Six porcelain bushings stand on the roof of an outdoor circuit breaker, each held down at its Ø240 flange by a clamp of two like pieces that are fitted after the porcelain is in place, so we need 3600 pieces a year. Measured from the flange's top face, a semiconducting cushion, Ø200 to Ø236 and 2.5 mm thick, lies on it and earths the porcelain's glaze through the clamp; four M12 studs on Ø256 at 90° end 28 mm up, the neck is Ø124 with a 12 mm fillet at its foot, and Ø205 sheds begin about 40 mm up. The studs are tightened to 15 N m, the line can pull 500 N sideways 0.59 m above the flange, and 1200 A flows through the middle, in rain and at –30 to +40 °C.

A closed ring that covers the whole cushion, from Ø200 outward, could not pass the Ø205 sheds, so each piece is half a ring that goes on from the side. The halves leave 4 mm between them, so they never butt before they are seated.

Each half is Ø300 outside, Ø170 inside and 12 mm thick, with two Ø13.5 holes. The bore stays 11 mm clear of the neck's fillet, which reaches Ø148. The studs limit the thickness: cushion 2.5, ring 12 and nut 10.8 make 25.3 of the 28 mm.

At 15 N m a stud pulls about 15/(0.2 × 0.012) = 6.3 kN. The line's pull adds at most 500 × 0.59/0.256 = 1.2 kN, so the joint stays shut.

Aluminium is not magnetic, so it doesn't heat round the conductor as mild steel would. It needs no paint outdoors, and its bare face earths the cushion. The piece is flat, so laser cutting from plate finishes it.

The part in build123d (millimetres):

```python
"""Clamp ring, one half; z = 0 is its underside, which lies on the cushion, 2.5 above the flange's top face."""

from build123d import *

X, Y, Z = Vector(1, 0, 0), Vector(0, 1, 0), Vector(0, 0, 1)
STANDING = (Align.CENTER, Align.CENTER, Align.MIN)


def polar(radius, angle):
    return Vector(radius, 0).rotate(Axis.Z, angle)


def circle(d, count=4, start=45):
    return [polar(d / 2, start + k * 360 / count) for k in range(count)]


CLEAR = {4: 4.5, 5: 5.5, 6: 6.6, 8: 9, 10: 11, 12: 13.5, 16: 17.5}
CLAMP_RING = (300, 170, 12)
CLAMP_CIRCLE = 256
CLAMP_SPLIT = 4  # between the halves of ring and cushion


def at(point, z_dir=Z, x_dir=None):
    return Plane(point, x_dir or (Y if abs(z_dir.X) > 0.9 else X), z_dir).location


def drill(d, points, along=Z, depth=None):
    """Holes through all, or to a depth from the points."""
    with Locations(*[at(point, along) for point in points]):
        Hole(d / 2, depth)


def half_ring(outside, bore, t):
    Cylinder(outside / 2, t, align=STANDING)
    Hole(bore / 2)
    split(bisect_by=Plane.XZ.offset(-CLAMP_SPLIT / 2), keep=Keep.BOTTOM)


with BuildPart() as piece:
    half_ring(*CLAMP_RING)
    drill(CLEAR[12], circle(CLAMP_CIRCLE)[:2])

result = piece.part
```
